- Rocks 68° on a 3 mm steel shaft in a prosthetic palm and closes three fingers through three loose arms on that shaft.
- Datum: shaft axis; x toward the thumb from the ring finger's plane. Finger planes: x = 19.9, 0 and −20.9.
- Each arm and its spring need the shaft from 3 mm before to 4.7 mm beyond their plane.
- Each arm has a 2 mm pin, parallel to the shaft at 6.5 mm radius. It rests against this part and may lag 20° before it is stopped again. The three pins lie at x 14.5 to 24.5, −5.4 to 4.6 and −23.9 to −13.9.
- The springs' fixed legs press outward on this part, 2.55 mm from the axis: 116° from the arms' rest in the lagging direction for the outer two, 194° for the ring finger's. Each spring makes up to 47 N mm.
- Drive: a ball 3.8 mm wide on a 2 mm pin at x −9.8, radius 9.3 mm, 6° from the arms' rest in the lagging direction. The ball's link leans up to 15° toward the little finger.
- A knock puts 100 N on any one arm pin.
- A boss of the palm's frame stands at x 9 to 14.2, 5.1 mm from the shaft axis, on the side to which the arms point at half travel. This part must pass it as it rocks.
- 40 a year.

The knock decides the material. The weakest stop tooth is about 1.45 mm thick at its root and 2.4 mm long, and the pin bears some 1.15 mm above the root. So 100 N bends it to 115 / 0.84 = about 137 MPa. Printed ABS would break. Free-cutting brass holds, mills quickly and runs well on a steel shaft.

The body fills the space between the outer arms, x −16.2 to 16.9. The ring finger's arm gets a bay in the middle. A round back of 5 mm radius bridges it and leaves 2.2 mm under its floor, on which that arm's spring bears. Thin ledges reach past both ends for the outer springs' legs.

Each pin moves in a notch 4.3 mm wide, whose two flanks are the stops 20° apart. The fork for the ball is 4 mm wide between 1.5 mm cheeks.

Fork, bay and notches all open the same way, so one set-up mills them. The outline is cut from the ends, and the 3.03 mm bore is reamed in a jig.

The part in build123d (millimetres):

```python
"""Coupling. Rocks on its shaft and takes three arms along, each by a spring: a finger that meets the object stays, and the others go on.
It is of brass, for a knock puts about 100 N on one tooth before the servo is turned back."""

import math
from build123d import *

PIN = 2
PIN_TIGHT = 1.98
SHAFT_FREE = 3.03
LEAD_IN = 0.3
EYE_R = 2.4
FINGER_PITCH, MIDDLE_X = 21, 9
SHORT, LONG, LONG_OUTER = 42, 47.5, 55
FINGERS = {
    "index": ((MIDDLE_X + FINGER_PITCH, 1.5, 94), 5.3, 4, SHORT, 50.5),
    "middle": ((MIDDLE_X, -0.5, 94.5), 1, 0, LONG, LONG_OUTER),
    "ring": ((MIDDLE_X - FINGER_PITCH, 0, 88.5), -3.3, -5, LONG, LONG_OUTER),
    "little": ((MIDDLE_X - 2 * FINGER_PITCH, 3, 82), -7.6, -10, SHORT, 47),
}
HUB_OUT = 3.2  # radius of the hub
ARM_R = 6.5
ARM_ANGLE = 214
COUPLING_LEVER = (9.3, 220)
COUPLING_AT = (0, 1.7, -20.5)  # from the ring finger's knuckle
GROUP_LINK_X = -9.8
LEVER_PIN_L = 7
BALL_W = 3.8
YIELD = 20
YIELD_ARM_X = 2.3
BAY = (-3, 4.7)
BAY_FLOOR = -2.8
STOP_W, STOP_Z, STOP_T, STOP_NOTCH, STOP_CORNER = 3.7, (5.25, 6.9), 2.4, 2.9, 0.85  # the coupling's stop teeth: half width, root and top, the middle finger's thickness, and the others' blind notches
BAR_OUT, BAR_X, WAIST_Z = 5, (-6.3, 7.5), 2.8  # the coupling's round back bridges the ring finger's bay; its waist passes a boss of the frame
LEDGE_T, LEDGE_REACH, LEDGE_PAST = 1, (2.5, 5.3), 0.9  # the ledges under the fixed legs of the outer springs
SEAT_ANGLES = {"middle": 330, "ring": 48, "little": 330}  # the ring finger's spring bears on the floor of its bay
YIELD_SPRING = (0.7, 4.4, 1987, 4.2, (5, 6.4), 68)  # gives from 36 N mm, a third of what the servo holds at the coupling, and has 47 at the stop
CUT = Mode.SUBTRACT
X = Vector(1, 0, 0)
Z = Vector(0, 0, 1)
HERE = Location()


def polar(r, angle):
    return r * math.cos(math.radians(angle)), r * math.sin(math.radians(angle))


def point(place, *p):
    return (place * Pos(*p)).position


def way(place, v):
    return point(place, *v) - place.position


def aim(start, along):
    """A place at start whose z axis runs along."""
    return Plane(origin=start, z_dir=along).location


KNUCKLE = {n: Pos(*f[0]) * Rot(0, f[1], 0) * Rot(0, 0, f[2]) for n, f in FINGERS.items()}
COUPLING = KNUCKLE["ring"] * Pos(*COUPLING_AT)


def lane(name):
    """Where a finger's middle plane crosses its arm's pin at half travel."""
    normal = way(KNUCKLE[name], X)
    return round((KNUCKLE[name].position - point(COUPLING, 0, -ARM_R, 0)).dot(normal) / way(COUPLING, X).dot(normal), 1)


LANE = {n: lane(n) for n in ("middle", "ring", "little")}
COUPLING_X = (LANE["little"] + BAY[1], LANE["middle"] + BAY[0])
HAND = {"middle": 1, "ring": 1, "little": -1}  # the little finger's bay lies beyond the coupling's end, so its spring is wound left-handed


def outline(*corners):
    """A sketch drawn anticlockwise like a belt: (u, v) is a sharp corner, (u, v, r) the centre of an arc, hollow if r < 0."""
    wheels = [(Vector(c[0], c[1]), c[2] if len(c) > 2 else 0) for c in corners]
    pairs = list(zip(wheels, wheels[1:] + wheels[:1]))
    normals = [math.degrees(math.atan2((b - a).Y, (b - a).X) - math.acos((r - s) / (b - a).length)) for (a, r), (b, s) in pairs]
    edges = []
    for k, ((a, r), (b, s)) in enumerate(pairs):
        before, after = normals[k - 1], normals[k]
        if r:
            turn = (after - before) % 360 - (360 if r < 0 else 0)
            edges.append(Edge.make_three_point_arc(*(a + Vector(*polar(r, before + turn * t)) for t in (0, 0.5, 1))))
        edges.append(Edge.make_line(a + Vector(*polar(r, after)), b + Vector(*polar(s, after))))
    return Face(Wire(edges))


def rounded_box(us, vs, r):
    return outline((us[0] + r, vs[0] + r, r), (us[1] - r, vs[0] + r, r), (us[1] - r, vs[1] - r, r), (us[0] + r, vs[1] - r, r))


def span(middle, half):
    return middle - half, middle + half


def slab(sketch, between, mode=Mode.ADD, plane=Plane.YZ, at=HERE):
    """Extrudes a sketch between two offsets of its plane."""
    place = at * plane.offset(min(between)).location
    extrude(sketch.moved(place), amount=max(between) - min(between), dir=way(place, Z), mode=mode)


def boss(start, along, length, r, mode=Mode.ADD, at=HERE):
    with Locations(at * aim(start, along)):
        Cylinder(r, length, align=(Align.CENTER, Align.CENTER, Align.MIN), mode=mode)


def turned(profile, mode=Mode.ADD, at=HERE):
    """Revolves a profile (r, z) about the z axis of a place."""
    revolve(outline(*profile).moved(at * Plane.XZ.location), Axis(at.position, way(at, Z)), mode=mode)


def bore(start, along, depth, d, at=HERE, through=False, lead=LEAD_IN):
    """A hole with a lead-in chamfer, at both ends if it goes through."""
    r = d / 2
    far = [(r, depth - lead), (r + lead, depth)] if through else [(r, depth)]
    turned([(0, 0), (r + lead, 0), (r, lead), *far, (0, depth)], CUT, at * aim(start, along))


def cross_bore(yz, xs, d, at=HERE):
    bore((xs[0], *yz), X, xs[1] - xs[0], d, at, through=True)


COUPLING_TURN = ARM_ANGLE + YIELD / 2 - 90  # the coupling is drawn with its notches upward
LEVER_EYE = polar(COUPLING_LEVER[0], COUPLING_LEVER[1] - COUPLING_TURN)
LEVER_FORK, LEVER_GAP = span(GROUP_LINK_X, LEVER_PIN_L / 2), span(GROUP_LINK_X, BALL_W / 2 + 0.1)
STOP_FLANKS = span(0, polar(ARM_R, YIELD / 2)[1] + PIN / 2)
LEDGES_X = tuple(LANE[n] + (BAY[0] + YIELD_ARM_X) / 2 + HAND[n] * (LEDGE_PAST - YIELD_SPRING[3] / 2) for n in ("little", "middle"))


def ledge_corners():
    seat, turn = sum(YIELD_SPRING[:2]) / 2, Rot(0, 0, SEAT_ANGLES["middle"] - COUPLING_TURN)
    near, far = LEDGE_REACH
    return [tuple(point(turn, seat + t, -reach, 0))[:2] for t, reach in ((LEDGE_T, far), (LEDGE_T, near), (0, near), (0, far))]


def coupling_outline(back):
    return outline((0, 0, back), (STOP_W, STOP_Z[1]), (*LEVER_EYE, EYE_R), (-STOP_W, STOP_Z[1]), *[p for p in ledge_corners()[:2] if math.hypot(*p) > back])


def coupling_cuts():
    """Plan and floor of each cut from above. The fork flares where the ball link leans, and each arm's pin stops on the flanks of a notch."""
    def across(xs, flare=0):
        return outline((xs[0] - flare, -14), (xs[1], -14), (xs[1], 14), (xs[0], 14), *([(xs[0], -1.5)] if flare else []))

    notches = {"little": COUPLING_X[0], "ring": BAY[0], "middle": COUPLING_X[1] - STOP_T / 2}
    return {"outer teeth": (across((LEVER_FORK[0] - 12, LEVER_FORK[0])), STOP_Z[1]), "inner teeth": (across((LEVER_FORK[1], LEDGES_X[1] + 2)), STOP_Z[1]),
            "waist": (across((BAY[0], COUPLING_X[1] - STOP_T)), WAIST_Z), "bay": (across(BAY), BAY_FLOOR), "fork": (across(LEVER_GAP, 3), WAIST_Z),
            **{f"{name} notch": (rounded_box(span(x, STOP_NOTCH), STOP_FLANKS, STOP_CORNER), STOP_Z[0]) for name, x in notches.items()}}


with BuildPart() as part:
    slab(coupling_outline(HUB_OUT), COUPLING_X)
    slab(coupling_outline(BAR_OUT), BAR_X)
    slab(outline(*ledge_corners()), LEDGES_X)
    for plan, floor in coupling_cuts().values():
        slab(plan, (floor, LEVER_EYE[1] + 2 * EYE_R), CUT, Plane.XY)
    boss((LEVER_FORK[0], *LEVER_EYE), X, LEVER_PIN_L, PIN_TIGHT / 2, CUT)
    cross_bore((0, 0), COUPLING_X, SHAFT_FREE)

result = part.part
```
